Two of these arms, joined by cross tubes, form one frame of the scissor that lifts a patient table. From the pivot end, each arm takes a bush with a 23 mm seat at 0, a bush with a 44 mm seat at 425 mm, and a roller's M12 stud, 14 mm long, at 850 mm. The cross tubes are 100 x 60 mm box sections, butted against the arm's side with the 100 mm along it, centred at 170 and 680 mm in one frame and at 260 mm in the other; the joint needs 5 mm of room all round them. With a heavy patient at the table's end, the arm bends in its own plane with 1.7 kN m at the middle hole. Both end holes run only 36 mm from a flat plate. 1,600 are made a year.

Bending is greatest at the middle, and that is also where the largest hole sits. The arm therefore swells from 64 mm at its ends to 100 mm there. In 15 mm S355 plate, the section left beside the 44 mm hole has a modulus of 22,900 mm³, so 1.7 kN m gives about 75 MPa.

The rounded ends have a 32 mm radius, which clears the plate by 4 mm. The taper also makes room for welding: at the narrowest corner of a cross tube the arm still stands 5.9 mm beyond it, enough for the 5 mm fillet. Fifteen millimetres of thickness take the whole roller stud in thread.

A laser cuts the outline. The holes wait until the frame is welded and are then drilled in line, with the bush seats reamed and honed, because weld shrinkage would spoil holes made earlier. One shape serves both frames.

The part in FreeCAD (millimetres):

```python
"""Scissor arm. With 300 kg on the top's side edge the frames roll 0.3 degrees; seated at its end, the arms bear 75 MPa."""

import math
import FreeCAD as App
import Part
from FreeCAD import Vector

BACK = Vector(0, 1, 0)
BUSH_D = 23
SCISSOR_L = 850
SCISSOR_W = 64
SCISSOR_WAIST = 102
SCISSOR_T = 15
AXLE_BUSH_D = 44

r, face = SCISSOR_W / 2, SCISSOR_T / 2


def side(corners):
    """The edges along corners (x, z, radius), from the first to the last."""
    points = [Vector(x, -face, z) for x, z, radius in corners]
    edges, last = [], points[0]
    for k in range(1, len(points) - 1):
        here, radius = points[k], corners[k][2]
        a = (points[k - 1] - here).normalize()
        b = (points[k + 1] - here).normalize()
        half = a.getAngle(b) / 2
        start = here + a * (radius / math.tan(half))
        middle = here + (a + b).normalize() * (radius / math.sin(half) - radius)
        end = here + b * (radius / math.tan(half))
        edges.append(Part.LineSegment(last, start).toShape())
        edges.append(Part.Arc(start, middle, end).toShape())
        last = end
    edges.append(Part.LineSegment(last, points[-1]).toShape())
    return edges


def round_end(x, tip, z):
    """A half circle about (x, 0), from height z over the tip to -z."""
    return Part.Arc(Vector(x, -face, z), Vector(tip, -face, 0), Vector(x, -face, -z)).toShape()


def hole(x, d):
    """A hole through the arm's thickness."""
    return Part.makeCylinder(d / 2, SCISSOR_T, Vector(x, -face, 0), BACK)


edge = [(0, r, 0), (r + 8, r, 200), (SCISSOR_L / 2, SCISSOR_WAIST / 2, 800), (SCISSOR_L - r - 8, r, 200), (SCISSOR_L, r, 0)]
outline = side(edge) + [round_end(SCISSOR_L, SCISSOR_L + r, r)]
outline += side([(x, -z, radius) for x, z, radius in reversed(edge)]) + [round_end(0, -r, -r)]

arm = Part.Face(Part.Wire(outline)).extrude(BACK * SCISSOR_T)
arm = arm.cut(hole(0, BUSH_D))
arm = arm.cut(hole(SCISSOR_L / 2, AXLE_BUSH_D))
arm = arm.cut(hole(SCISSOR_L, 12))

result = arm
Part.show(result)
```
